One side plate of a camera fork: it carries one of the head's two tilt bearings and lets the head's leads through to the base.

Measured from pan axis and camera foot (x across, y back, z up):

- It stands against a block at x −25.5, which has M3 threads at y ±12, z 45.5 and ends at z 49.5. Between y ±8.25 the block is open above z 39.
- Tilt bearing 8 × 16 × 5 at y 0, z 97, its inner side at x −24.7. It is fitted from the head's side.
- A rubber grommet for a 10 mm hole in a 1.5 mm panel, flange 14 mm, at y 0, z 49.8.
- A 4 mm barrel sensor at y 7.5, z 87.5 faces the head.
- An outer cover encloses it: rear at y 19.3 above z 86 and drawn in to y 12.2 at z 65, front near y −21, top at z 115.3 with corners of radius 15.3 behind and 19.3 in front, and round at the foot, radius 34.5 at z 41. Its M2.5 screws enter from behind at x −28, z 95 and 63.2.
- A fixed lip below reaches z 40.5.
- 50 N outwards along the tilt axis.
- 30 a year.

A 5 mm plate of 6061-T6 is thick enough for a bearing seat and for M2.5 threads in its edge. It is milled, because seat, grommet recess and countersinks come from both faces.

The bearing seat is 4.2 mm deep from the inner face. A 0.8 mm lip remains outside and takes the outward push. The screws into the block are countersunk, to lie flush under the cover.

The grommet needs a 1.5 mm panel, so a 15 mm recess from outside thins the plate there. There 50 × 47 = 2,360 N mm on about 23 mm of full-thickness metal gives 25 MPa. The load pulls the plate off the block, so the height of the screws, z 45.5, is loaded most: 50 × 51.5 = 2,575 N mm on the 9 mm or so of full-thickness metal that recess and countersinks leave gives 69 MPa, a quarter of the alloy's yield strength of 276 MPa.

The outline follows the cover 0.3 mm inside it. The foot narrows to y ±15 at z 41, where its corners reach radius 34.0, inside the round cover and 0.5 mm above the fixed lip. The sensor's hole is 4.1 mm, a slip fit for gluing.

The part in build123d (millimetres):

```python
"""Cable cheek."""

import math
from build123d import *

MODULE = 0.5
PINION_TEETH = 18
HALL_HOLE = 4.1
TILT_Z = 97
YOKE_Z = 40
YOKE_TOP = 117
YOKE_WALL = 1.7
YOKE_SIDE = [(-30, YOKE_Z, 0), (26, YOKE_Z, 0), (13, 64, 10), (21, 86, 25), (21, YOKE_TOP, 17), (-24, YOKE_TOP, 21), (-22, 67, 8)]  # y, z, corner radius
CHEEK_X, CHEEK_T, CHEEK_PLAY, CHEEK_SCREW = 25.5, 5, 0.3, (12, 45.5)
CHEEK_FOOT = [(15, 41), (21, 52)]
ARM_SCREWS, ARM_SCREW_REACH = [(21, 95), (14.6, 63.2)], 7  # y under the head, z
IDLER_TEETH, TILT_TEETH, IDLER_LEAN = 54, 66, 8
IDLER_Y = -MODULE * (IDLER_TEETH + TILT_TEETH) / 2 * math.sin(math.radians(IDLER_LEAN))
IDLER_Z = TILT_Z + IDLER_Y / math.tan(math.radians(IDLER_LEAN))
TILT_MOTOR_Z = IDLER_Z - math.sqrt((MODULE * (IDLER_TEETH + PINION_TEETH) / 2) ** 2 - IDLER_Y**2)
TILT_BEARING = (8, 16, 5)  # 688
TILT_LIP, TILT_LIP_D = 0.8, 13
TILT_HOME = (7.5, -9.5)  # y, z from the tilt axis
GROMMET_HOLE, GROMMET_WEB, GROMMET_RECESS = 10, 1.5, 15
SEAT_TIGHT = 0.01  # on the diameter; the bearing seat is M7
CLEAR = {1.6: 1.8, 2.5: 2.9, 3: 3.4, 4: 4.5, 5: 5.5}
SUNK_HEAD = 2.24  # ISO 10642: head over thread
UP = (0, 0, 1)
LEFT = (1, 0, 0)
RIGHT = (-1, 0, 0)
ASTERN = (0, 1, 0)


def facing(point, way=UP):
    """The place at a point whose z axis looks that way."""
    return Location(Plane(point, x_dir=ASTERN if way[0] else LEFT, z_dir=way))


def both_sides(half):
    """An outline that is symmetric about x = 0, from its +x half."""
    return [*half, *[(-x, y) for x, y in reversed(half)]]


def rounded_outline(corners):
    """A polygon from (u, v, corner radius)."""
    with BuildSketch() as outline:
        with BuildLine():
            Polyline(*[c[:2] for c in corners], close=True)
        make_face()
        for u, v, radius in corners:
            if radius:
                fillet(outline.vertices().sort_by_distance((u, v, 0))[0], radius)
    return outline.sketch


def yoke_side(inset):
    """An arm from the side (y, z), so far inside its surface; the foot stays open."""
    with BuildSketch() as side:
        add(rounded_outline(YOKE_SIDE))
        if inset:
            offset(amount=-inset, kind=Kind.INTERSECTION)
            foot = side.edges().sort_by(Axis.Y)[0].bounding_box()
            with Locations((foot.center().X, foot.center().Y)):
                Rectangle(foot.size.X, inset, align=(Align.CENTER, Align.MAX))
    return side.sketch


def cheek_outline():
    with BuildSketch() as outline:
        add(yoke_side(YOKE_WALL + CHEEK_PLAY))
        Polygon(*both_sides([*CHEEK_FOOT, (40, YOKE_TOP)]), align=None, mode=Mode.INTERSECT)
    return outline.sketch


ARM_SCREW_X = CHEEK_X + CHEEK_T / 2


def cheek(side):
    """The plate on one side of the fork (-1 or 1 along x): outline, bearing seat and the screw holes for block and cover."""
    with BuildPart() as plate:
        extrude(Plane.YZ.offset(side * CHEEK_X) * cheek_outline(), amount=CHEEK_T, dir=(side, 0, 0))
        with Locations(facing((side * CHEEK_X, 0, TILT_Z), (-side, 0, 0))):
            CounterBoreHole(TILT_LIP_D / 2, (TILT_BEARING[1] - SEAT_TIGHT) / 2, CHEEK_T - TILT_LIP)
        with Locations(*[facing((side * (CHEEK_X + CHEEK_T), s * CHEEK_SCREW[0], CHEEK_SCREW[1]), (side, 0, 0)) for s in (-1, 1)]):
            CounterSinkHole(CLEAR[3] / 2, SUNK_HEAD * 3 / 2, counter_sink_angle=90)
        with Locations(*[facing((side * ARM_SCREW_X, y, z), ASTERN) for y, z in ARM_SCREWS]):
            Hole(2.5 / 2, ARM_SCREW_REACH)  # M2.5
    return plate.part


with BuildPart() as plate:
    add(cheek(-1))
    with Locations(facing((-CHEEK_X - CHEEK_T, 0, TILT_MOTOR_Z), RIGHT)):
        CounterBoreHole(GROMMET_HOLE / 2, GROMMET_RECESS / 2, CHEEK_T - GROMMET_WEB)
    with Locations(facing((-CHEEK_X, TILT_HOME[0], TILT_Z + TILT_HOME[1]), LEFT)):
        Hole(HALL_HOLE / 2)

result = plate.part
```
